A scrubber carries its clean water in two tanks, left and right. The filler is on one and the outlet on the other, so this pipe must level them.

- Datum: the machine's midline. The tanks' inner walls face each other, 172 mm from it on both sides.
- Each wall holds a rubber gland made for a 25 mm pipe; its free bore is 23.5 mm. The gland reaches from 169 to 181 mm from the midline.
- Inside each tank the opposite wall stands 249 mm from the midline.
- During filling, 27 litres must pass in 5 minutes under a few centimetres of head.
- The pipe must never slip out of a gland, though it can creep sideways.
- It goes in before the tanks are pushed on from both sides.
- Water with detergent, 5 to 40 °C; 1,500 a year.

The glands fix the outside at 25 mm; length and wall are open. Length is what keeps the pipe in. At 460 mm it ends 230 mm from the midline on both sides. If it creeps, it meets a tank's outer wall after 19 mm, and its other end still stands at 211 mm, 30 mm past the gland. No clip or collar is needed.

The tanks must also push on freely. Square ends at 25 mm would stand 0.75 mm proud of the gland's bore all round, and their edges would catch the rubber and could cut it. So both ends are turned down to 22 mm over a length of 12 mm, and an outside chamfer of 1.5 mm at 45 degrees leads from there to the full diameter. This leaves 1 mm of wall, which only has to stop the pipe at a tank's outer wall. After the creep above, the full diameter still reaches 16.5 mm past the gland.

The creep would also shut a pipe with flat ends: one would come to lie on the tank's flat outer wall, and the tanks would no longer level. So both ends have a notch straight across, 16 mm wide and 10 mm deep. Its two openings give 320 mm², as much as the bore's 314 mm². At 25 mm the notch's edges would catch the rubber too, so it lies wholly in the turned-down end, and is deburred. The notches also set the length. In a pipe of 436 mm, the one at the far end could creep to 177 mm, inside the gland, and leak. At 460 mm it stops at 201 mm, 20 mm past the gland.

A 2.5 mm wall leaves a 20 mm bore. Filling sends 5.4 litres a minute through it, or 0.29 m/s, which costs roughly 10 mm of head.

HDPE pipe does not corrode or mind detergent, and stays round under the rubber's grip. It is sawn from stock, turned down at both ends and notched; nothing here justifies a mould.

CAD program (FreeCAD, mm):

```python
"""Balance pipe. It meets either flank before it can leave the other gland."""

import FreeCAD as App
import Part
from FreeCAD import Vector

Z = Vector(0, 0, 1)
BALANCE_HALF = 230
NOSE_D, NOSE_LENGTH = 22, 12  # each end passes freely through the gland's 23.5 bore; a 45 degree chamfer follows
NOTCH_W, NOTCH_DEPTH = 16, 10  # keeps the pipe open when its end lies on a tank's outer wall; deburred
GLAND_BORE = 25


def turned(points):
    """Revolves a sketch drawn in (radius, height) about the Z axis."""
    corners = [Vector(radius, 0, height) for radius, height in points]
    face = Part.Face(Part.makePolygon(corners + corners[:1]))
    return face.revolve(Vector(0, 0, 0), Z, 360)


d = GLAND_BORE
wall = 2.5
z0 = -BALANCE_HALF
z1 = BALANCE_HALF
r, nose = d / 2, NOSE_D / 2
ramp = NOSE_LENGTH + r - nose  # from an end to the full diameter

part = turned([(r - wall, z0), (nose, z0), (nose, z0 + NOSE_LENGTH), (r, z0 + ramp),
               (r, z1 - ramp), (nose, z1 - NOSE_LENGTH), (nose, z1), (r - wall, z1)])
for z in (z0, z1):
    part = part.cut(Part.makeBox(NOTCH_W, d, 2 * NOTCH_DEPTH, Vector(-NOTCH_W / 2, -d / 2, z - NOTCH_DEPTH)))

result = part
Part.show(result)
```
